The inner end of a robot's idle track drum slides along an upright plate to tighten the belt. This part is the fixed point from which a screw pulls it.

Datum: the drum's axle and the plate's face; "ahead" is the way the belt is tightened.

- The plate is 4 mm aluminium and can be reached from behind.
- A bar on the sliding axle has its front face 37 mm ahead of the axle, and moves 2 mm either way. It has an M4 thread pointing ahead, 5 mm off the plate.
- The plate's rounded end lies 70 mm ahead. A hexagon key comes in from there.
- A second plate stands opposite, 36 mm away.
- Pull along the screw: up to 400 N, from a jammed track.
- Four needed a year; dust and vibration.

A 400 N pull acts 5 mm off the plate, so the block must resist tipping as well as sliding. I saw it from 10 mm square 6061 bar, 28 mm long, and drill it in a jig; no face needs milling.

The draw screw passes through a plain 4.5 mm hole at half the height, in line with the bar's thread. It must turn freely here and bite only in the bar.

Two M4 threads, 18 mm apart, take screws from behind the plate. The block would tip about its edge nearest the axle, 5 mm from the screws' line. That puts 400 × 5 / 5 = 400 N on the pair, or 200 N each, which is light for M4. The spacing leaves 4.75 mm of metal between each thread and the cross hole. All three holes go right through, so there are no depths to watch.

The part in build123d (millimetres):

```python
"""Draw block. The origin lies on the plate's face, 52 mm ahead of the drum's axle at mid-travel; +x points ahead, +z away from the plate.
The screw's head faces the plate's rounded end, and the screw pulls the bar on the axle toward +x."""

from build123d import *

def grid(width, height, x=0, y=0):
    """The corners of a rectangle about (x, y); two points if it has no width or no height."""
    return sorted({(x + i * width / 2, y + j * height / 2) for i in (-1, 1) for j in (-1, 1)})


CLEAR = {2: 2.4, 2.5: 2.9, 3: 3.4, 4: 4.5, 5: 5.5, 6: 6.6}
JACK_HOLES = grid(0, 18)
DRAW_BAR = (12, 74, 10)
DRAW_BLOCK = (10, 28, 10)
UP, DOWN = (Align.CENTER, Align.CENTER, Align.MIN), (Align.CENTER, Align.CENTER, Align.MAX)
FLIP = Rot(180, 0, 0)


def facing(origin, z, x):
    return Location(Plane(origin, x_dir=x, z_dir=z))


def under(points, z=0, frame=Location()):
    """Places for holes or screws that go up from the level z."""
    return [frame * Pos(x, y, z) * FLIP for x, y in points]


def drilled(places, d, depth):
    with Locations(*places):
        Cylinder(d / 2, depth, align=DOWN, mode=Mode.SUBTRACT)


DRAW_BLOCK_TAPS = (under(JACK_HOLES), 4, DRAW_BLOCK[2])
DRAW_BLOCK_SCREW = [facing((DRAW_BLOCK[0] / 2, 0, DRAW_BAR[2] / 2), (1, 0, 0), (0, 1, 0))], CLEAR[4], DRAW_BLOCK[0]

with BuildPart() as block:
    Box(*DRAW_BLOCK, align=UP)
    drilled(*DRAW_BLOCK_TAPS)
    drilled(*DRAW_BLOCK_SCREW)

result = block.part
```
